Between sprocket and idler a rubber track needs backing, so that a step edge can't push it in. Eight backing pieces a year. Origin midway between the piece's two screw places, x along the run, y toward the track.

- Two side plates, 40 mm apart, each have 4.5 mm holes at x = +/-28.5, y = 0 for M4 x 12 screws through 3 mm of plate.
- The track's teeth are 38 mm wide, and their tips pass at y = 8.8 with 0.3 mm to spare when unloaded.
- Each tooth has a guide horn in mid width, about 11 mm wide at the tooth's tip and reaching 7 mm further in.
- Sprocket: centre (-83.6, -55.7), radius 68.6 mm. Idler: centre (75.4, -43), radius 51.8 mm, shifting up to 4 mm toward the sprocket.
- Up to 211 N on the track at any point; 0.5 m/s, unlubricated.

Rubber teeth rub on this piece without grease, so I choose acetal, milled on edge from plate. It fills the 40 mm between the plates and ties them together.

The sliding face lies at y = 8.5 and should support as much of the run as the wheels allow. Its thin ends, rounded to 3 mm, reach in under the teeth to an overall length of 95 mm. They clear the sprocket by 1 mm, and the idler by 0.9 mm at the inner end of its travel. Round heels of 6.5 mm radius below give the screws their material.

A groove 13 mm wide and 7.5 mm deep lets the horns through, with 0.8 mm under their tips. It also limits the threads: M4, 10.5 mm deep from each side, with drill holes ending at 12.6 mm, just short of the groove at 13.5 mm.

CAD program (CadQuery, mm):

```python
"""Track guide."""

from math import asin, atan2, cos, hypot, pi, sin
import cadquery as cq

EDGE = 0.5  # room under the horns' tips when the teeth lie on the sliding face
TRACK_TOOTH_R = 4
HORN_H = 11
HORN_ROOT = (14, 12)
HORN_WAY = (HORN_ROOT[1] + 1, HORN_H + 1)  # the horns' groove: its width, here as in sprocket and idler, and its depth in those two, from the track's inner face between the teeth
CHEEK_GAP = 40
GUIDE_PITCH = 57
GUIDE_L = 89
GUIDE_SUNK = 8.5
GUIDE_NOSE_R = 3
GUIDE_HEEL_R = 6.5
GUIDE_TAP = 10.5
GUIDE_GROOVE = HORN_H + EDGE - TRACK_TOOTH_R
TAP_DRILL = {3: 2.5, 4: 3.3, 5: 4.2, 6: 5, 12: 10.5, 16: 14.5}
PITCH = {3: 0.5, 4: 0.7, 5: 0.8, 6: 1, 12: 1.5, 16: 1.5, 22: 1.5}


def hull(circles):
    """The outline of a band drawn anticlockwise round circles (centre, radius)."""
    normals = []
    for (a, ra), (b, rb) in zip(circles, circles[1:] + circles[:1]):
        dx, dy = b[0] - a[0], b[1] - a[1]
        normals.append(atan2(dy, dx) + asin((ra - rb) / hypot(dx, dy)) - pi / 2)

    def on(circle, angle):
        (x, y), r = circle
        return (x + r * cos(angle), y + r * sin(angle))

    outline = cq.Workplane("XY").moveTo(*on(circles[0], normals[-1]))
    for k, circle in enumerate(circles):
        start, end = normals[k - 1], normals[k]
        middle = start + (end - start) % (2 * pi) / 2
        outline = outline.threePointArc(on(circle, middle), on(circle, end))
        if k < len(circles) - 1:
            outline = outline.lineTo(*on(circles[k + 1], end))
    return outline.close()


def tapped(body, face, points, thread, depth):
    """Blind threads in a face, drilled three pitches deeper."""
    for diameter, deep in ((thread, depth), (TAP_DRILL[thread], depth + 3 * PITCH[thread])):
        body = body.faces(face).workplane(origin=(0, 0, 0)).pushPoints(points).hole(diameter, deep)
    return body


def guide_outline():
    """The track's teeth slide on its upper face; its ends reach in under them toward sprocket and idler."""
    noses = [((way * GUIDE_L / 2, GUIDE_SUNK - GUIDE_NOSE_R), GUIDE_NOSE_R) for way in (1, -1)]
    return hull(noses + [((way * GUIDE_PITCH / 2, 0), GUIDE_HEEL_R) for way in (-1, 1)])


ends = [(GUIDE_PITCH / 2, 0), (-GUIDE_PITCH / 2, 0)]
groove = cq.Workplane("XY", origin=(0, GUIDE_SUNK, CHEEK_GAP / 2)).box(2 * GUIDE_L, 2 * GUIDE_GROOVE, HORN_WAY[0])
part = guide_outline().extrude(CHEEK_GAP).cut(groove)
part = tapped(part, ">Z", ends, 4, GUIDE_TAP)
part = tapped(part, "<Z", ends, 4, GUIDE_TAP)

result = part
```
